A welded band runs round the machine between cabinet and upper enclosure. This is its side piece; 60 a year.

Datum: mid-length, top level, outer face.

- Front and rear bands butt on its inner face. Their section, which it closes, runs from ±495 mm at the top to ±600 at 80 mm down, then straight to 105 down. Their top ledges reach in to ±455.
- The enclosure wall stands on top. Its M6 screws come down 35 mm inward, at 0 and ±350.
- The frame's face is 55 mm inward, with M6 threads at 0 and ±350, 123 mm down. The ring stays 2 mm clear on shims; threads scatter by 1.5 mm.
- Below 105 mm, corner posts leave 940 mm between them. A side panel starts 147 mm down.

The enclosure puts up to 650 N on each side.

One folded blank can close the bands' ends, carry the enclosure and reach the frame. I use 2 mm DC01, laser cut, folded and welded into the ring.

The outer face copies the bands' section. Along the top, a flange folds 47 mm inward for the enclosure's screws. Two millimetres of sheet would hold only two turns of an M6 thread, so its 8.7 mm holes take clinch nuts. It is 906 mm long and clears each ledge by 2 mm.

At the bottom a second flange runs inward, then turns down as a 35 mm tab that stops 2 mm short of the frame. It is 936 mm long, to drop between the corner posts, and ends 7 mm above the side panel. Its 10 mm holes let the ring shift 2 mm each way. Each of the three screws carries about 217 N, by friction.

CAD program (build123d, mm):

```python
"""Side band. x runs along it from mid-length, y up from its top level, z inward from its outer face; its tab is screwed to the frame."""

from itertools import product as combinations
from build123d import *

CLINCH_HOLE = {4: 5.4, 5: 6.4, 6: 8.7}
SHEET = 2
ROOT = 2 * SHEET + 1  # from a folded edge back to the end of its relief
X_OUT, Y_OUT = 650, 600
Y_SILL = 495
Z_BAND, Z_BAND_EDGE, Z_DECK = 875, 900, 980
Y_LEDGE = 455  # inner edge of sill and band
Y_RETURN = 470  # where the corner posts end on the sides
LEG_X = 555
TUBE = 80
X_FRAME = LEG_X + TUBE / 2
Z_LEG = 170
Z_RAILS = (Z_LEG + TUBE / 2, Z_BAND - TUBE / 2)
SIDE_SCREW_Y, SIDE_SCREW_ROW = (-350, 0, 350), 22  # two rows of M6 on each side rail
RING_GAP, RING_HOLE = 2, 10  # plinth and band are welded rings: their room round the frame, shimmed at the screws, and their holes for M6
DECK_SCREW_X = 615  # the enclosure is screwed to the side bands here
UP = Rot(0, 0, 0)
BACK = Rot(-90, 0, 0)


def both(size, about=0):
    return (about - size, about + size)


def spots(x, y, z, way=UP):
    """Places at every combination of x, y and z (numbers or lists), with their z axis along way."""
    return [Pos(*point) * way for point in combinations(*(v if hasattr(v, "__iter__") else [v] for v in (x, y, z)))]


def mirrored(half):
    return [*half, *((-a, b) for a, b in reversed(half))]


def inset(points, by, closed=True):
    """The outline or line moved to its left; by may be a list, one for each edge."""
    line = [Vector(p) for p in points]
    ways = [(b - a).normalized() for a, b in zip(line, line[1:] + line[:closed])]
    edges = [(Vector(-w.Y, w.X), d) for w, d in zip(ways, by if isinstance(by, list) else [by] * len(ways))]
    before, after = (edges[-1:] + edges, edges) if closed else (edges[:1] + edges, edges + edges[-1:])
    corners = []
    for p, (m, a), (n, b) in zip(line, before, after):
        turn = m.cross(n).Z
        corners.append(p + (m * a if abs(turn) < 1e-9 else Vector(a * n.Y - b * m.Y, b * m.X - a * n.X) / turn))
    return [(p.X, p.Y) for p in corners]


def outline(points, corners=(), radius=0):
    """A polygon, with the corners of these numbers rounded."""
    with BuildSketch() as shape:
        Polygon(*points, align=None)
        for k in corners:
            fillet(shape.vertices().sort_by_distance(Vector(points[k]))[0], radius)
    return shape.sketch


def strip(points, t=SHEET, radius=None):
    """The section of a sheet folded along points, with the metal on their left."""
    other, radius = inset(points, t, closed=False), radius or t
    with BuildSketch() as section:
        Polygon(*points, *reversed(other), align=None)
        for k in range(1, len(points) - 1):
            a, b, c = map(Vector, points[k - 1:k + 2])
            outer, inner = (points[k], other[k]) if (b - a).cross(c - b).Z > 0 else (other[k], points[k])
            fillet(section.vertices().sort_by_distance(Vector(inner))[0], radius)
            fillet(section.vertices().sort_by_distance(Vector(outer))[0], radius + t)
    return section.sketch


def flange(a, b, *legs):
    """Folds a flange up from the root line a to b of a blank on z = 0; legs: (outward, up) from its corner on."""
    a, b = Vector(a), Vector(b)
    along = (b - a).normalized()
    across = Plane(a, x_dir=(along.Y, -along.X), z_dir=-along)
    extrude(across * strip([(0, 0), (ROOT, 0), *((ROOT + out, up) for out, up in legs)]), amount=(b - a).length, dir=along)


def slab(x, y, z, mode=Mode.ADD):
    """A box between limits."""
    with Locations((min(x), min(y), min(z))):
        Box(*(max(v) - min(v) for v in (x, y, z)), align=Align.MIN, mode=mode)


def pierce(diameter, places, t=SHEET):
    """Holes through a sheet, from either face."""
    with Locations(*places):
        Hole(diameter / 2, t + 0.5)


low, top, foot, tab = Z_BAND - Z_DECK, Y_LEDGE - 2, Y_RETURN - 2, X_OUT - X_FRAME - RING_GAP
with BuildPart() as band:
    extrude(outline(mirrored([(Y_OUT, low), (Y_OUT, Z_BAND_EDGE - Z_DECK), (Y_SILL, 0)])), amount=SHEET)
    slab(both(top + SHEET), (-ROOT, 0), (0, SHEET), Mode.SUBTRACT)
    slab(both(foot + SHEET), (low, low + ROOT), (0, SHEET), Mode.SUBTRACT)
    flange((top, -ROOT), (-top, -ROOT), (0, 47))
    flange((-foot, low + ROOT), (foot, low + ROOT), (0, tab - SHEET), (35, tab - SHEET))
    pierce(CLINCH_HOLE[6], spots(SIDE_SCREW_Y, 0, X_OUT - DECK_SCREW_X, BACK))
    pierce(RING_HOLE, spots(SIDE_SCREW_Y, Z_RAILS[1] + SIDE_SCREW_ROW - Z_DECK, tab))

result = band.part
```
